The arm column of a robot stands on a turning hub, and this part joins the two; sizes are from the turret axis, with y to the rear. Below is the hub's flat ring, 140 to 210 mm across, with ten M10 threads on a 184 mm circle, every 30° except at 75° and 105°; around it stand steel walls with inner faces at x = ±141 and y = 138, and a cover at y = −142. On top, two lugs at x = ±13 to ±19, from y = 35 to 115, press down with up to 30 kN while the walls pull up as much, and the arm adds a tipping moment of 2.2 kNm. A cable bush needs a 60 mm hole on the axis, an M12 × 1.5 breather sits at (−45, −25), and up to 20 mm of height is free; 12 a year.

The middle of the lugs, at y = 75, stands over the hub's ring, so their push goes almost straight down. What bends the plate is the walls' pull: 15 kN on one side, 49 mm outside the bolt circle. In 15 mm plate, 278 mm long, that gives 15,000×49/(278×15²/6) = 70 MPa, well within S235.

The tipping moment levers about the front of the ring and loads the rearmost bolts with about 3.5 kN each. The walls' pull hangs on the bolts too: if the four rear ones took all 30 kN of it, that would add 7.5 kN each. The 11 kN together is a third of the 33 kN proof load of an M10 screw of class 8.8. The holes are 11 mm.

The plate is 282 × 278 mm. It fills the space between the side walls and meets the rear one, so all three can be welded to its edges, and it stops 2 mm short of the cover. It is laser cut with its bolt holes and the 60 mm bore, and the breather's thread is tapped afterwards. Mild steel welds readily to walls and lugs.

CAD program (CadQuery, mm):

```python
"""Column base."""

import math
import cadquery as cq

RING_PCDS = (184, 270)
COLUMN_T = 5
BASE_T = 15
FOOT_HALF = 146
COLUMN_FRONT = -145
COLUMN_BACK = 143
BASE_BORE = 60
BREATHER_AT = (-45, -25)
BASE_BOLT_ANGLES = range(135, 406, 30)
CLEAR = {3: 3.4, 4: 4.5, 5: 5.5, 6: 6.6, 8: 9, 10: 11, 12: 13.5}


def polar(r, angle):
    return r * math.cos(math.radians(angle)), r * math.sin(math.radians(angle))


BASE_BOLTS = [polar(RING_PCDS[0] / 2, angle) for angle in BASE_BOLT_ANGLES]

result = (
    cq.Workplane("XY", origin=(COLUMN_T - FOOT_HALF, COLUMN_FRONT + COLUMN_T, 0))
    .box(2 * (FOOT_HALF - COLUMN_T), COLUMN_BACK - COLUMN_FRONT - 2 * COLUMN_T, BASE_T, centered=False)
    .faces(">Z")
    .workplane(origin=(0, 0, BASE_T))
    .pushPoints([(0, 0)])
    .hole(BASE_BORE)
    .pushPoints(BASE_BOLTS)
    .hole(CLEAR[10])
    .pushPoints([BREATHER_AT])
    .hole(12)  # M12 x 1.5
)
```
